Inside a toy quadcopter, this part roofs the battery and carries the hoop's drive. Datum: floor, body centre, nose -y, axle along x at z 29.5.

- Cell below: top at z 13.4, back end at y 15.2; must not lift off its catch there. Well: 23.7 wide, y -18.4 to 17.0, up to z 15.8.
- Frame bosses at (14.6, 4.8) and (-14.6, -4.8), z 20.4; each screw also holds a 3.4 mm square contact foot that must not turn.
- Gearbox: its gear plate stands upright on this part at x 6.3 to 7.3, lower edge z 15.1; feet screwed down at (9.9, ±11.5), undersides z 19.4.
- Axle washer, 7 across, face at x -10.2: stop it after 0.15, knocks included.
- Pawl, x 0.4 to 3.4, on a 1 x 8 pin at y 11.6, z 27.4; underside z 26.6, pressed down by 12 N near y 5.9. Its spring, 2.8 x 9, stands at (1.9, 15.3).
- Battery socket 6 x 4.4 x 10 at x -6.3, barbed, facing rear.
- Circuit board at z 39, pressed near the centre.
- 100,000 a year; two slides at most.

So many small supports at fixed places are cheapest as one moulding. ABS is stiff and holds its size. The plate is 0.92 mm thick, with eight windows to save weight.

Loads go to ribs, not to the plate. The washer's stop is an upright saddle, braced by a gusset under the axle. The pawl's 12 N lands on a post at y 5.9, and a 4.5 mm high beam spreads that across the deck. On the same beam a slim column rises to 0.1 mm under the circuit board, so pressing the button bends the board no further.

Ears climb from both edges to the frame's bosses. A small rib on each keeps the contact's foot from turning. Two ribs under the deck stop 0.25 mm above the cell's back end, and leave its middle room to swell.

The socket snaps in under a bridge, which stops the plug from tipping it; a window below lets the mould form that bridge. One slide cores the holes in the pawl's lugs.

The part in CadQuery (millimetres):

```python
"""Deck."""

import math
import cadquery as cq

WALL = 0.92
SHELL = 1.03
DRAFT = 0.6
AXLE_Z = 29.5                               # also the seam of frame and canopy
HOOP_LEAN = -2.5                            # parked on its pawl, nose up
PILOT_D = 0.95
CLEAR_D = 1.4
BOSS_D = 2.9
PIN_D = 1
PIN_FIT = 0.015
BELLY_Z = 14.8
BAY_Z = 2
BAY_CORNER = 3
BATTERY_H = 10.5
HOLD_X, HOLD_FROM, HOLD_PLAY = 8.5, 7, 0.25     # two ribs keep the cell's end down behind the catch, and leave its middle room to swell
SOCKET_W = 6
SOCKET_H = 4.4
SOCKET_X = -6.3
SOCKET_Y = 11.5
SOCKET_BARB, SOCKET_BARB_L, SOCKET_BARB_Z = 0.5, 2.5, (0.6, 2.6)
SOCKET_PLAY, BRIDGE_L = 0.2, 2              # room behind the socket's barbs and under the bridge that holds its inner end down
SLEEVE_D = 4
LEFT_SLEEVE_X = -10.2
END_PLAY = 0.15
WASHER_D = 7
PLATE_X = (6.3, 7.3)
STOP_R = 5.2
STOP_D = 2.2
PAWL_Y = 11.6
PAWL_TAIL = 3.7
PAWL_T = 1.6
PAWL_X = (0.4, 2.2)
PAWL_TAIL_X = (1, 2.8)
PAWL_LUGS, PAWL_PIN_X = ((-0.9, 0.2), (3.6, 4.7)), -1.9        # the pin lies between a stop of the deck and a finger of the gear plate
PAWL_REST = (5.9, 7.7)      # the rest stands just clear of the two stop pins that circle the axle on the drive's gear and land on the pawl, so that it takes their load and the pivot little
SPRING_D = 2.8
SPRING_WIRE = 0.2
SPRING_L = 9
DECK_Z, DECK_W, DECK_FRONT, DECK_REAR = 14.2, 23.1, -18.2, 16.9
DECK_WINDOWS = (((-6.9, -2.4), 5, 5), ((-1.6, -2.4), 3.2, 5), ((3, -2.4), 3.6, 5), ((SOCKET_X, 7.8), 3.8, 3.4), *[((x, y), 6.2, 4.8) for x in (-6.1, 1.5) for y in (-14.2, -8.4)])      # place, width, length
BEAM_Y, BEAM_H, GUSSET_Y = 5.5, 4.5, 1.8
DECK_SCREW, EAR_W, EAR_Z, EAR_LEAN = (14.6, 4.8), 4, 20.4, 3
FOOT_SCREW = (9.9, 11.5)
FOOT_Z = 19.4
BRUSH_FOOT_W = 3.4
BOARD_Z = 39
BOARD_REST_X, BOARD_REST_W, BOARD_REST_GAP = -2.1, 2.6, 0.1     # deck and gear plate each back the board beside the switch


def polar(radius, degrees, centre=(0, 0)):
    return centre[0] + radius * math.cos(math.radians(degrees)), centre[1] + radius * math.sin(math.radians(degrees))


def slope(height, degrees=DRAFT):
    return height * math.tan(math.radians(degrees))


PAWL_AT = (PAWL_Y, polar(STOP_R, HOOP_LEAN)[1] - STOP_D / 2 - PAWL_T / 2)
PAWL_MID_X, PAWL_UNDER_Z = sum(PAWL_X) / 2, AXLE_Z + PAWL_AT[1] - PAWL_T / 2
SPRING_AT = (sum(PAWL_TAIL_X) / 2, PAWL_Y + PAWL_TAIL)
DECK_TOP = DECK_Z + WALL
BRUSH_Z = EAR_Z + WALL
BRIDGE_W, BRIDGE_Z = SOCKET_W + 2 * SOCKET_BARB, DECK_TOP + SOCKET_H + SOCKET_PLAY      # its clear width and its underside
BRIDGE_END = SOCKET_Y + SOCKET_BARB_L + SOCKET_PLAY - slope(BRIDGE_Z - DECK_TOP - SOCKET_BARB_Z[1], 3)
DECK_EARS = (((DECK_SCREW[1] - EAR_W + 1.6, DECK_SCREW[1] + 1.6), EAR_Z, DECK_SCREW[0] + BRUSH_FOOT_W / 2), ((-5.5, -0.5), BELLY_Z + SHELL, DECK_W / 2 + 1.4))    # y to y, underside, reach


def post(d, z0, z1, at=(0, 0), draft=DRAFT):
    """A round boss or core pin, d across at its free end z1 and growing by the draft toward z0."""
    height = abs(z1 - z0)
    return cq.Workplane(obj=cq.Solid.makeCone(d / 2, d / 2 + slope(height, draft), height, cq.Vector(*at, z1), cq.Vector(0, 0, z0 - z1)))


def rod(d, z0, z1, at=(0, 0)):
    return cq.Workplane("XY", origin=(*at, z0)).circle(d / 2).extrude(z1 - z0)


def rib(xs, ys, z0, z1, draft=DRAFT):
    """A block that spans xs and ys at its free end z1 and grows by the draft toward z0."""
    width, length = abs(xs[1] - xs[0]), abs(ys[1] - ys[0])
    grow = 2 * slope(abs(z1 - z0), draft)
    return (
        cq.Workplane("XY", origin=(sum(xs) / 2, sum(ys) / 2, z0))
        .rect(width + grow, length + grow)
        .workplane(offset=z1 - z0)
        .rect(width, length)
        .loft(ruled=True)
    )


def span(width, middle=0):
    return middle - width / 2, middle + width / 2


def along_x(solid, z=0):
    """Lays a solid that is built along z, on (y, z), along x."""
    return cq.Workplane(obj=solid.val().moved(cq.Location(cq.Plane.named("YZ", (0, 0, z)))))


def pawl_pin_bore():
    """Through both lugs of the deck, with a lead-in on the right."""
    mouth = PAWL_LUGS[1][1] + 0.05
    bore = rod(PIN_D - PIN_FIT, PAWL_PIN_X, mouth, PAWL_AT).union(post(PIN_D - PIN_FIT, mouth, mouth - 0.35, PAWL_AT, 35))
    return along_x(bore, AXLE_Z)


def bridge_room():
    """Under the socket's bridge, and open through the deck; the socket's barbs catch on its rear face."""
    return rib(span(BRIDGE_W, SOCKET_X), (BRIDGE_END - BRIDGE_L, BRIDGE_END), DECK_Z - 1, BRIDGE_Z, 3)


def make_deck():
    edge = DECK_W / 2
    deck = (
        cq.Workplane("XY", origin=(0, (DECK_FRONT + DECK_REAR) / 2, DECK_Z))
        .box(DECK_W, DECK_REAR - DECK_FRONT, WALL, centered=(True, True, False))
        .edges("|Z").edges("<Y").fillet(BAY_CORNER)
    )
    for at, width, length in DECK_WINDOWS:      # lightening
        deck = deck.cut(
            cq.Workplane("XY", origin=(*at, DECK_Z))
            .box(width, length, WALL, centered=(True, True, False))
            .edges("|Z").fillet(1)
        )

    ear = cq.Workplane()     # carries a brush; the low wing beside it rests on the frame's floor
    for ys, under, reach in DECK_EARS:
        lean = slope(under - DECK_Z, EAR_LEAN)
        ear = ear.union(
            cq.Workplane("XZ", origin=(0, ys[0], 0))
            .polyline([(edge - WALL, DECK_Z), (edge + 0.1, DECK_Z), (edge + 0.1 + lean, under), (reach, under), (reach, under + WALL), (edge - WALL + lean + 0.07, under + WALL)])
            .close()
            .extrude(ys[0] - ys[1])
        )
    ear = ear.union(rib(span(WALL, DECK_SCREW[0] - (BRUSH_FOOT_W + WALL + 0.1) / 2), span(2.6, DECK_SCREW[1]), BRUSH_Z - 0.2, BRUSH_Z + 0.6, 0))     # keeps the brush from turning
    ear = ear.cut(rod(CLEAR_D, EAR_Z, BRUSH_Z, DECK_SCREW))
    deck = deck.union(ear).union(ear.rotate((0, 0, 0), (0, 0, 1), 180))

    for k in (-1, 1):       # bosses and guides for the gear plate
        foot = (FOOT_SCREW[0], k * FOOT_SCREW[1])
        deck = deck.union(post(BOSS_D, DECK_TOP, FOOT_Z, foot))
        for x in (PLATE_X[0] - 0.55, PLATE_X[1] + 0.55):
            deck = deck.union(rib(span(0.9, x), span(3, foot[1]), DECK_TOP, DECK_TOP + 1, 3))
        deck = deck.cut(rod(PILOT_D, DECK_Z, FOOT_Z, foot))

    saddle = LEFT_SLEEVE_X - END_PLAY
    deck = deck.union(rib((saddle - WALL, saddle), span(WASHER_D), DECK_TOP, AXLE_Z - 0.5))       # saddle behind the clutch's washer
    gusset = (       # its gusset takes a knock along the axle
        cq.Workplane("XZ", origin=(0, GUSSET_Y, 0))
        .polyline([(saddle - 0.5, DECK_TOP), (BOARD_REST_X, DECK_TOP), (BOARD_REST_X, DECK_TOP + 0.6), (saddle + 1, AXLE_Z - 4), (saddle - 0.5, AXLE_Z - 4)])
        .close()
        .extrude(2, both=True)
        .intersect(rib((-edge, 0), span(WALL, GUSSET_Y), DECK_TOP, AXLE_Z - 4))
    )
    deck = deck.union(gusset).cut(along_x(rod(SLEEVE_D + 0.6, saddle - 2, saddle + 1), AXLE_Z))

    deck = deck.union(rib((0.6 - edge, PLATE_X[0] - 0.3), span(WALL, BEAM_Y), DECK_TOP, DECK_TOP + BEAM_H))      # carries the pawl's and the board's rest out to the left wing; on the right it ends just before the gear plate
    deck = deck.union(rib(span(WALL, BOARD_REST_X), span(BOARD_REST_W, BEAM_Y - 0.6), DECK_TOP, BOARD_Z - BOARD_REST_GAP))      # backs the flight board
    deck = deck.union(rib(span(1.7, PAWL_MID_X - 0.1), PAWL_REST, DECK_TOP, PAWL_UNDER_Z))      # the pawl's rest
    for xs in PAWL_LUGS:
        deck = deck.union(rib(xs, span(3, PAWL_Y), DECK_TOP, AXLE_Z + PAWL_AT[1] + 1.5))
    deck = deck.union(rib((PAWL_PIN_X - WALL, PAWL_LUGS[0][1] - 0.5), span(PIN_D - 0.2, PAWL_Y), DECK_TOP, AXLE_Z + PAWL_AT[1] + 0.2, 1))
    deck = deck.cut(pawl_pin_bore())

    seat = PAWL_UNDER_Z - SPRING_L
    deck = deck.union(post(SPRING_D + 0.1, DECK_TOP, seat, SPRING_AT))
    deck = deck.union(post(SPRING_D - 2 * SPRING_WIRE - 0.4, seat, seat + 1.8, SPRING_AT, 3))

    deck = deck.union(rib(span(SOCKET_W - 3.6, SOCKET_X), span(WALL, SOCKET_Y - WALL / 2), DECK_TOP, DECK_TOP + 1.2, 0))     # takes the plug's push
    low = BAY_Z + WALL + BATTERY_H + HOLD_PLAY
    for k in (-1, 1):
        deck = deck.union(rib(span(SHELL, SOCKET_X + k * (SOCKET_W + SHELL + 0.1) / 2), (BRIDGE_END - 0.3, DECK_REAR - 0.2), DECK_TOP, DECK_TOP + SOCKET_BARB_Z[1] + 0.2, 0))       # takes its pull, from the socket's barb
        deck = deck.union(       # holds the cell down
            cq.Workplane("YZ", origin=(k * HOLD_X, 0, 0))
            .polyline([(HOLD_FROM, DECK_Z), (HOLD_FROM + 1, low), (DECK_REAR - 1.7, low), (DECK_REAR - 0.2, DECK_Z)])
            .close()
            .extrude(0.6, both=True)
        )
    deck = deck.union(rib(span(BRIDGE_W + 2 * WALL, SOCKET_X), (BRIDGE_END - BRIDGE_L + 0.1, BRIDGE_END - 0.1), DECK_TOP, BRIDGE_Z + WALL, 3))      # keeps the socket from tipping over the deck's edge
    return deck.cut(bridge_room())


result = make_deck()
```
